Four photoelectric sensors tell a palletizing cell whether its pallets are in place. Design the plate that carries one and closes the window it sits in; 800 a year.

Datum: middle of the plate's place on the base's outer face, x along, y up.
- The window is 130 x 108, centred at (0, 8).
- Four M4 threads in the base at (±85, ±57).
- The sensor sits behind the plate. Its 30 mm barrel is at (0, 14) and its eye ends 3 mm in front of the base's face. Four M4 threads in its flange are at x = ±42.5, y = -32 and 52.
- A pallet may stand 7 mm in front of the base's face.

The sensor weighs 140 g. Expect dust, and a change of sensor from outside without opening the base.

Since the sensor must come out forwards, the plate carries it and takes it out through the window. Nothing behind the skin has to be reached.

The load is trivial, and the room in front decides the thickness. With 2 mm sheet and low button heads of 2.2 mm, everything stays within 4.2 mm of the 7 available. The eye stands 1 mm proud of the plate, so it is easy to wipe.

The outline is 190 x 132 with 3 mm corners. It laps the window by 30 mm at the sides, where the fixing screws go, and by 4 mm at the top. The barrel's hole is 33 mm, so the four flange screws locate the sensor and the barrel never binds. All eight screw holes are 4.5 mm for M4.

It is a flat laser-cut blank in DC01, painted. There is no bend, and it is symmetrical left to right, so one part fits all four places.

The part in CadQuery (millimetres):

```python
"""Sensor plate."""

import cadquery as cq

SKIN = 2
SENSOR_PLATE = (190, 132)
SENSOR_EYE = 14
SENSOR_HOLES = (85, 84)
CLEAR = {2.5: 2.9, 3: 3.4, 4: 4.5, 5: 5.5, 6: 6.6, 8: 9, 10: 11, 12: 13.5, 14: 15.5}

SENSOR_SCREWS = (SENSOR_PLATE[0] - 20, SENSOR_PLATE[1] - 18)

plate = (
    cq.Workplane("XY")
    .box(*SENSOR_PLATE, SKIN, centered=(True, True, False))
    .edges("|Z")
    .fillet(3)
    .faces(">Z")
    .workplane(origin=(0, 0, SKIN))
    .rect(*SENSOR_SCREWS, forConstruction=True)
    .vertices()
    .hole(CLEAR[4])
    .moveTo(0, SENSOR_EYE)
    .hole(33)
    .moveTo(0, SENSOR_EYE - 4)
    .rect(*SENSOR_HOLES, forConstruction=True)
    .vertices()
    .hole(CLEAR[4])
)

result = plate
```
